A removable partition splits the upper level of a delivery robot into two compartments. Staff pull it out forward by hand for wide loads. Heights are from the compartment's floor, and x runs forward. The tub's back is at x -147.5 with about 21 mm corner radii, and its rim is at x 110. At the rim it is 300 mm high, and floor and roof close in by 0.6° towards the back. Channels on floor and roof, with 1.5 mm bases, leave a 5 mm wide groove along the centre line. In front of the rim the floor runs on level; two ribs on it carry the groove on to x 230, and the upper channel reaches x 203. The closed doors' outer skin, 3 mm thick, lies at x 246 at the floor, 233 at height 200 and 215 at height 300. A round grip, 12 mm across and 40 long, will be bonded through the partition. Boxes of up to 10 kg lean on it, and we build 3,000 a year.

The partition is held along nearly its whole length by the two grooves, so a flat sheet is enough. I cut it from 4 mm ABS, which runs with 1 mm of play in the 5 mm grooves and needs no mould.

The top edge follows the 0.6° taper, with 0.5 mm to spare under the upper channel's base. The bottom edge follows it up to the rim and runs level from there. The rear corners have a 21.5 mm radius to clear the tub's. The front edge follows the doors in two straight runs, from x 238 at the floor through 225 to 207 at the top. At these three points it lies 8 mm inside their skin, or about 5 mm behind the leaf itself. Between the upper two the doors bulge, and the gap to the leaf grows to about 8.5 mm near height 260.

The grip's hole is 12.2 mm wide, at x 202 and 268 mm up, where a hand finds it first. As the grip stands out on both sides, either closed door keeps the partition from being pulled out.

The part in build123d (millimetres):

```python
"""Upper divider."""

import math
from build123d import *

DRAFT = 0.6
HULL = [(10, -267, 263, 221), (100, -270, 268, 224), (170, -273, 270, 226), (260, -274, 267, 227), (380, -272, 261, 227), (475, -267, 255, 226),
        (570, -261, 248, 225), (720, -251, 238, 222), (800, -245, 232, 219), (850, -240, 226, 217), (890, -230, 216, 213), (925, -210, 203, 209),
        (975, -174, 175, 201), (1010, -149, 154, 195), (1036, -138, 139, 190), (1060, -132, 125, 184), (1072, -124, 118, 180), (1083, -111, 112, 176),
        (1100, -84, 102, 169)]
BAND_TOP = 592
TIERS = (268, BAND_TOP)  # floors
LINER_BACK = -150
LINER_RIM = 110
LINER_HIGH = 300
LINER_WALL = 2.5
LINER_BACK_R = 24
DIVIDER_T, DIVIDER_BACK_OFF, GRIP, GRIP_Z = 4, 8, (12, 40), 268
RAIL = (8, 12, 1.5)


def tangent(angle):
    return math.tan(math.radians(angle))


def row_at(rows, z):
    """The row at height z, on fair curves through the given rows that never overshoot them."""
    k = max(0, min(len(rows) - 2, sum(r[0] <= z for r in rows) - 1))
    rate = lambda a, i: (rows[a + 1][i] - rows[a][i]) / (rows[a + 1][0] - rows[a][0])

    def slope(a, i):
        p, q = rate(max(a - 1, 0), i), rate(min(a, len(rows) - 2), i)
        return 2 * p * q / (p + q) if p * q > 0 else 0

    h = rows[k + 1][0] - rows[k][0]
    t = (z - rows[k][0]) / h
    return [(1 + 2 * t) * (1 - t) ** 2 * rows[k][i] + t * (1 - t) ** 2 * h * slope(k, i) + t * t * (3 - 2 * t) * rows[k + 1][i] + t * t * (t - 1) * h * slope(k + 1, i)
            for i in range(1, len(rows[0]))]


def liner_rise(x):
    """How far the liner's floor lies above its rim at x, and its roof below."""
    return (LINER_RIM - x) * tangent(DRAFT)


def grip_at(floor):
    return Vector(round(row_at(HULL, floor + GRIP_Z)[1]) - DIVIDER_BACK_OFF - GRIP[0] - 2, 0, GRIP_Z)


floor = TIERS[1]

back, foot = LINER_BACK + LINER_WALL + 0.5, RAIL[2]
top = lambda x: (x, LINER_HIGH - RAIL[2] - 0.5 - liner_rise(x))
front = [round(row_at(HULL, floor + z)[1]) - DIVIDER_BACK_OFF for z in (0, 200, LINER_HIGH)]
with BuildPart() as plate:
    with BuildSketch(Plane.XZ) as side:
        Polygon((back, foot + liner_rise(back)), (LINER_RIM, foot), (front[0], foot), (front[1], 200), top(front[2]), top(back), align=None)
        fillet(side.vertices().group_by(Axis.X)[0], LINER_BACK_R - LINER_WALL)
        with Locations((grip_at(floor).X, GRIP_Z)):
            Circle(GRIP[0] / 2 + 0.1, mode=Mode.SUBTRACT)
    extrude(amount=DIVIDER_T / 2, both=True)

result = plate.part
```
